- It carries a small solar panel above a walking robot. The user aims the panel by hand, and it must stay there.
- Datum: an M2 screw's axis at the deck's top; x forward, y left, z up.
- The deck is 3 mm thick. Besides the screw, which has a 5 mm washer, it has a 1.7 mm hole at x 5, y 1.85, countersunk to 3.4 mm.
- The panel's steel backing plate, 42 mm across the robot and 20 mm along it, has its middle about 13 mm forward and 51 mm up. It starts out tilted some 17° forward and turned about 15° to the right.
- Panel and plate weigh 10 g.
- Two leads, 1.2 mm thick, run up beside this part inside a sleeve of 5.2 mm bore.
- Twisting the panel must not swivel the foot.
- 20,000 a year; some sun and damp air.

Soft wire is joint and post in one, so I bend it from annealed 1.5 mm steel and zinc plate it.

Held out sideways, the 10 g panel puts about 5 N mm in the foot, some 15 MPa. Annealed steel yields at roughly 250 MPa, so the panel does not droop. To bend the wire fully takes about 140 N mm, or 3 N of finger force at 50 mm. At 1.5 mm it also leaves the leads room in the sleeve.

The foot hooks half round the M2 screw, under its washer. The wire's end then turns down through the 1.7 mm hole as a tang, so a twist is held at two points.

The riser starts 8 mm ahead of the screw and leans 11° forward to the plate. There the wire turns back in a 3 mm bend, and its last 9 mm or so lie along the plate for welding. Bent sharply to and fro at one place, it will break.

CAD program (build123d, mm):

```python
"""Stalk wire. Annealed wire: a tang in the deck, a hook under the deck screw, the riser, and a tail that is welded along the panel plate.

Its origin lies on the wire's centre line, 1.85 to the right of the screw's axis and 0.75 above the deck's top.
"""

from build123d import *

DECK_TOP = 50
PANEL_AT, PANEL_YAW, PANEL_PITCH, PANEL_ROLL = (-22, -2, 102.2), -14.5, 16.5, 5
PLATE_T = 0.46
FOAM_T = 1
STALK_SCREW_X, STALK_X, STALK_LEAN = -35.5, -27.5, 11
WIRE_D, WIRE_HOOK_R, WIRE_BEND_R, WIRE_TAIL = 1.5, 1.85, 3, 12  # inside the sleeve
WIRE_HOOK = 5
WIRE_TANG = 5
PANEL = Pos(PANEL_AT) * Rot(Z=PANEL_YAW) * Rot(Y=PANEL_PITCH) * Rot(X=PANEL_ROLL)  # the middle of its back
STALK = Pos(STALK_X, 0, DECK_TOP + WIRE_D / 2) * Rot(Y=STALK_LEAN)


def spot(place, x=0, y=0, z=0):
    return (place * Pos(x, y, z)).position


def stalk_corners():
    """The stalk wire's centre line from the end of its hook: the foot, the neck under the plate, and its tip."""
    foot = spot(STALK, y=-WIRE_HOOK_R)
    plate = Plane(PANEL).offset(-FOAM_T - PLATE_T - WIRE_D / 2)
    rise = Plane(STALK).z_dir
    neck = foot + rise * ((plate.origin - foot).dot(plate.z_dir) / rise.dot(plate.z_dir))
    return [Vector(STALK_SCREW_X, foot.Y, foot.Z), foot, neck, neck - plate.x_dir * WIRE_TAIL]


corners = [c - stalk_corners()[0] for c in stalk_corners()]
with BuildPart() as wire:
    with BuildLine() as path:
        FilletPolyline((WIRE_HOOK, 2 * WIRE_HOOK_R, -WIRE_TANG), (WIRE_HOOK, 2 * WIRE_HOOK_R, 0), (0, 2 * WIRE_HOOK_R, 0), radius=WIRE_HOOK_R)
        CenterArc((0, WIRE_HOOK_R), WIRE_HOOK_R, 90, 180)
        FilletPolyline(*corners, radius=WIRE_BEND_R)
    with BuildSketch(Plane(path.wire() @ 0, z_dir=path.wire() % 0)):
        Circle(WIRE_D / 2)
    sweep(path=path.wire())

result = wire.part
```
